- A fuse carrier drops open and is stopped by its toggle. This part softens the blow between the carrier's heel and the toggle.
- Datum: the middle of the front face of the toggle's crossbar. The bar is 12 mm high and 7 mm thick, with two 4 mm holes through it, 13 mm apart.
- The heel's face is 28 mm wide and 12 mm high. With the knee straight it stands 18.3 mm ahead. It turns about a rivet 50.5 mm above.
- From there the heel may travel 7.9 mm toward the bar before metal meets metal.
- The fall frees an estimated 9 J, and the knock should stay near 130 N·m about the rivet.
- Room: 32 mm between the toggle's arms. A moving plate passes just below the crossbar's lower edge.
- Outdoors, -30 to +40 C, 3,000 a year.

The knock reaches the heel as 130 / 0.0505 = 2.6 kN. A block with the heel's own face, 28 x 12 mm, spreads it to 2,600 / 336 = 7.7 MPa, a load for polyurethane rather than soft rubber.

The block is 18 mm long and should give about 6 mm, a third of its length. That stays inside the 7.9 mm before metal meets. Taken as a straight rise, it absorbs 0.5 x 2.6 kN x 6 mm = 7.8 J, close to the 9 J of the fall. A drop test has to confirm the give, also at -30 C, where the material stiffens.

With the knee straight, 0.3 mm is left to the heel, so the block also sets how far the knee can go past straight. The arms leave 2 mm on each side, which is less than the full bulge: pressed from 18 to 12 mm, the block grows by half in section, evenly to 28 x √1.5 = 34 mm wide, or 3 mm a side. It can touch the arms after about 4 mm of give, and then has to bulge up and down instead, to 336 x 1.5 / 32 = 15.8 mm high, or 2 mm each way. The drop test must also show that this does not stiffen it too much, and that the block stays clear of the moving plate just below.

Two 4 mm pegs go through the crossbar. Their barbs taper from 5.4 to 3 mm, so they start easily and hold without glue. A peg that ended with its 3 mm barb would leave nothing to pull it through by, as its tip comes out of the 7 mm hole only for the last 3 mm of the way. So each peg has a tail on its tip, 3 mm thick and 20 mm long, which already stands 13 mm out behind the crossbar when the barb enters the hole. The tail is cut off once the barb is through. Block and pegs are moulded in one piece, and the mould parts along the pegs.

CAD program (CadQuery, mm):

```python
"""Buffer. The origin is the middle of the crossbar's front face; Z points ahead to the heel, X is the height, Y the width."""

import cadquery as cq

BUFFER_L = 18
BUFFER_W = 28
BUFFER_H = 12
CROSSBAR_T = 7
PEG_D, PEG_PITCH, BARB_D, BARB_L = 4, 13, 5.4, 3
TAIL_L = 20  # pulls the barb through the crossbar, and is then cut off

body = (
    cq.Workplane("XY")
    .box(BUFFER_H, BUFFER_W, BUFFER_L, centered=(True, True, False))
    .edges("|Z")
    .fillet(1)
)

peg = (
    cq.Workplane("XZ")
    .polyline(
        [
            (0, 0),
            (PEG_D / 2, 0),
            (PEG_D / 2, -CROSSBAR_T),
            (BARB_D / 2, -CROSSBAR_T),
            (PEG_D / 2 - 0.5, -CROSSBAR_T - BARB_L),
            (PEG_D / 2 - 0.5, -CROSSBAR_T - BARB_L - TAIL_L),
            (0, -CROSSBAR_T - BARB_L - TAIL_L),
        ]
    )
    .close()
    .revolve(360, (0, 0, 0), (0, 1, 0))
)

result = (
    body
    .union(peg.translate((0, -PEG_PITCH / 2, 0)))
    .union(peg.translate((0, PEG_PITCH / 2, 0)))
)
```
